Six keys on a robotic mower have to work in the rain without letting water reach the board below. Design the piece between finger and switches.

z starts on the board's upper face; x and y are from the board's reference point, in mm. The switches stand at x -21, 0 and 21, y -30 and -13, with their tops at z 5.1. The cover above has its underside at z 8.5 and is 3.5 thick, with a 10.8 mm hole over each switch. A groove in that underside, 1.8 wide and 2.2 deep, runs round the keys as a 63 x 35 rectangle centred on (0, -21.5), with corners of radius 2.5, all measured along the groove's middle. Board and cover are screwed together and hold your piece between them. Free room: x ±38, y -42 to 0.

Keys are pressed by thumb, at 0 to 40 °C. Quantity: 20,000 a year.

A single silicone mat does the work of six keys, their springs and the seal. Silicone stays soft over the whole temperature range and is pressed in one mould.

The mat is 66 x 38 mm and stands on the board with a wall 2.3 mm thick at its foot. It fills the 8.5 mm up to the cover, so the screwed joint holds it. A tongue on top, 2.3 wide and 1.4 high, is squeezed into the 1.8 mm groove. Its section of 3.2 mm² fits the groove's 4.0 mm², so the rubber has somewhere to go.

Inside the wall a 1.2 mm web carries the keys and bends under the thumb. Each key is 10 mm across, 0.4 mm clear of its hole all round, and stands 1.2 mm above the cover. Its foot ends at z 5.3, 0.2 mm above the switch, so the mat doesn't hold a switch down.

The part in build123d (millimetres):

```python
"""Keypad. A silicone mat with six keys. It stands on the board, at z = 0, and its tongue seals in a groove of the lid."""

import math
from build123d import *

CUT = Mode.SUBTRACT
DRAFT = 1.0


def tan(degrees):
    return math.tan(math.radians(degrees))


def oblong(width, length, radius=0.0, x=0.0, y=0.0):
    return [(x + i * width / 2, y + j * length / 2, radius) for i, j in ((1, -1), (1, 1), (-1, 1), (-1, -1))]


def outline(corners, grow=0.0, z=0.0):
    """A closed wire through corners (x, y, radius), grown outward."""
    spots = [Vector(c[0], c[1], z) for c in corners]
    turn = math.copysign(1, sum(a.cross(b).Z for a, b in zip(spots, spots[1:] + spots[:1])))
    runs = []
    for k, corner in enumerate(corners):
        a, b = (spots[k] - spots[k - 1]).normalized(), (spots[(k + 1) % len(spots)] - spots[k]).normalized()
        bend = math.atan2(a.cross(b).Z, a.dot(b))
        spot = spots[k] + Vector(a.Y + b.Y, -a.X - b.X) * (turn * grow / (1 + a.dot(b)))
        if len(corner) > 2 and corner[2]:
            radius = max(corner[2] + grow * math.copysign(1, bend * turn), 0.4)
            leg = radius * math.tan(abs(bend) / 2)
            runs.append((spot - a * leg, spot + (b - a).normalized() * radius * (1 / math.cos(bend / 2) - 1), spot + b * leg))
        else:
            runs.append((spot,))
    edges = []
    for run, following in zip(runs, runs[1:] + runs[:1]):
        if len(run) == 3:
            edges.append(Edge.make_three_point_arc(*run))
        if (following[0] - run[-1]).length > 1e-6:
            edges.append(Edge.make_line(run[-1], following[0]))
    return Wire(edges)


def prism(corners, z0, z1, draft=0.0, grow=0.0):
    """The outline at z0, drawn to z1. It narrows on the way by the draft, or widens if that is negative."""
    if not draft:
        return Solid.extrude(Face(outline(corners, grow, z0)), (0, 0, z1 - z0))
    return Solid.make_loft([outline(corners, grow, z0), outline(corners, grow - abs(z1 - z0) * tan(draft), z1)], ruled=True)


def turned(*corners):
    """A section (radius, z, corner radius) revolved about z."""
    return Solid.revolve(Plane.XZ * Face(outline(corners)), 360, Axis.Z)


LID_WALL = 3.5
CONSOLE_Z = 220
KEYPAD_PLAN, KEYPAD_TONGUE = oblong(66, 38, 4, y=-21.5), (2.3, 1.4)  # squeezed to 1.8 in the lid's groove
KEYS, KEY_D, KEY_FOOT = [(x, y) for y in (-30, -13) for x in (-21, 0, 21)], 10, 5.3  # the feet stand 0.2 clear of the switches
DISPLAY_BOARD_TOP = 208


def keypad_band(width, z0, z1):
    return prism(KEYPAD_PLAN, z0, z1, grow=width / 2 - 1.5) - prism(KEYPAD_PLAN, z0, z1, grow=-width / 2 - 1.5)


high = CONSOLE_Z - LID_WALL - DISPLAY_BOARD_TOP
with BuildPart() as mat:
    add([prism(KEYPAD_PLAN, 0, high, DRAFT), keypad_band(KEYPAD_TONGUE[0], high, high + KEYPAD_TONGUE[1])])
    add(prism(KEYPAD_PLAN, 0, high - 1.2, 2, -2.3), mode=CUT)
    with Locations(*KEYS):
        add(turned((0, KEY_FOOT), (1.8, KEY_FOOT), (2, high - 1), (KEY_D / 2, high - 1), (KEY_D / 2 - 0.2, high + 4.7, 1), (0, high + 4.7)))

result = mat.part
```
